Two fingers draw a power supply out of its rack by a folding bow, pulling with up to 150 N; this is the bow's load-bearing core. It turns on two 3.2 mm shoulder rivets, one on each of two ears whose outer faces are 32.8 mm apart. Each shoulder leaves 1.35 mm between ear and rivet head, of which a wave washer, 5 mm across, takes 0.3 mm. The pivot axis is 20 mm above the case's floor and 4.2 mm in front of its panel, on which screw heads stand 2.4 mm high. A plastic grip, 1.4 mm thick on each face, will cover the cross-bar. With the bow straight out, 15 mm must stay free for fingers between grip and screw heads; hanging down, it may not reach below the floor. Yearly need: 60,000, for indoor use.

A U of flat strap, 1 mm thick and 6 mm wide, fits the 1.35 mm shoulder with the washer and 0.05 mm of play. The bar's centre line lies 16.8 mm from the axis. This leaves 16.7 mm for fingers over the screw heads, and the covered bar ends 18.7 mm from the axis, above the floor.

The bar decides the steel. With 150 N spread over 33.9 mm between the legs, the moment is 150 x 33.9/8 = 636 Nmm; the section modulus is 1 mm³, so the stress is 636 MPa. Soft stainless would stay bent. Stainless 420 is therefore formed soft in a progressive die and then hardened to 42 HRC.

The legs end in round eyes 6.5 mm across, with 3.3 mm holes. Each carries 75 N on 3.2 mm², only 23 MPa, and gives the washer a full flat seat. The bends have a 1.5 mm inside radius.

CAD program (FreeCAD, mm):

```python
"""Handle."""

import FreeCAD as App
import Part
from FreeCAD import Vector

PLAY, TAB_PLAY = 0.1, 0.05
EAR_OUT = 16.4
PIVOT_SHOULDER = 3.2
STRAP, STRAP_R, STRAP_W, STRAP_EYE, STRAP_DROP = 1, 1.5, 6, 6.5, 16.8
STRAP_IN = EAR_OUT + TAB_PLAY


def block(half_width, depth, radius):
    """Block across the strap, from z = 0 down to depth, with its two lower edges rounded."""
    box = Part.makeBox(STRAP_W, 2 * half_width, depth, Vector(-STRAP_W / 2, -half_width, -depth))
    lower_edges = [
        e for e in box.Edges
        if abs(e.CenterOfMass.z + depth) < 1e-6 and abs(e.CenterOfMass.x) < 1e-6
    ]
    return box.makeFillet(radius, lower_edges)


y = STRAP_IN + STRAP / 2
eye = Part.makeCylinder(STRAP_EYE / 2, STRAP, Vector(0, y - STRAP / 2, 0), Vector(0, 1, 0))
eye.rotate(Vector(0, 0, 0), Vector(0, 1, 0), 90)  # seam down, inside the strap
pivot_holes = Part.makeCylinder(
    (PIVOT_SHOULDER + PLAY) / 2, 2 * (y + STRAP), Vector(0, -(y + STRAP), 0), Vector(0, 1, 0)
)

strap = block(y + STRAP / 2, STRAP_DROP + STRAP / 2, STRAP_R + STRAP)
strap = strap.cut(block(y - STRAP / 2, STRAP_DROP - STRAP / 2, STRAP_R))
strap = strap.multiFuse([eye, eye.mirror(Vector(0, 0, 0), Vector(0, 1, 0))]).removeSplitter()
strap = strap.cut(pivot_holes)

result = strap
Part.show(result)
```
